Four places in a servo's glass-filled nylon gearbox need a bearing for a thin steel axle: two hold a fixed 2.00 mm pin, and two guide 1.99 mm journals that turn at up to 1,000 rpm in grease. The worst one takes 200 N sideways on 1.6 mm of pin. A gear's end face, at least 3.3 mm across, rests or floats against the bearing's outer face. From that face there is 2.3 mm of depth to the far side of the plastic, in a boss 6 mm across, which ends 0.3 mm short of the face so that the gear clears it. One part should serve all four places, so 400,000 are needed a year.

Straight in the nylon, the pin would press with 200 N / (2 × 1.6 mm) = 63 MPa at the peak. A bush 4 mm across and 1.8 mm long, with 1.5 mm of it in the plastic, brings that down to 200 / (4 × 1.5) = 33 MPa. It still leaves 1 mm of plastic round it and 0.5 mm behind it.

Brass C360 suits both the turning journals and an automatic lathe, which matters at 400,000 a year. The bore is reamed to 2.02 mm, close on the pin and free on the journals.

The bush is moulded into the plastic, standing on a straight pin of the mould. For that reason only one end of the bore is opened, by a 0.2 mm chamfer. It also guides the axle in at assembly. The outside is knurled to grip the nylon, and its edges are broken by 0.1 mm.

The model, in CadQuery:

```python
"""Pin bush."""

import cadquery as cq

EDGE = 0.1
BUSH_D = 4
BUSH_L = 1.8
BUSH_BORE = 2.02
BUSH_MOUTH = 0.2


def bush_blank():
    return cq.Workplane("XY").circle(BUSH_D / 2).extrude(BUSH_L).faces("|Z").edges().chamfer(EDGE)


def make_pin_bush():
    """Stands on its buried end, with the outer face on top. Of the bore, only the mouth in that face is chamfered, so that it slides on and off the mould's straight pin. The knurl is not drawn."""
    return (
        bush_blank()
        .faces(">Z")
        .workplane()
        .hole(BUSH_BORE)
        .faces(">Z")
        .edges(cq.selectors.RadiusNthSelector(0))
        .chamfer(BUSH_MOUTH)
    )


result = make_pin_bush()
```
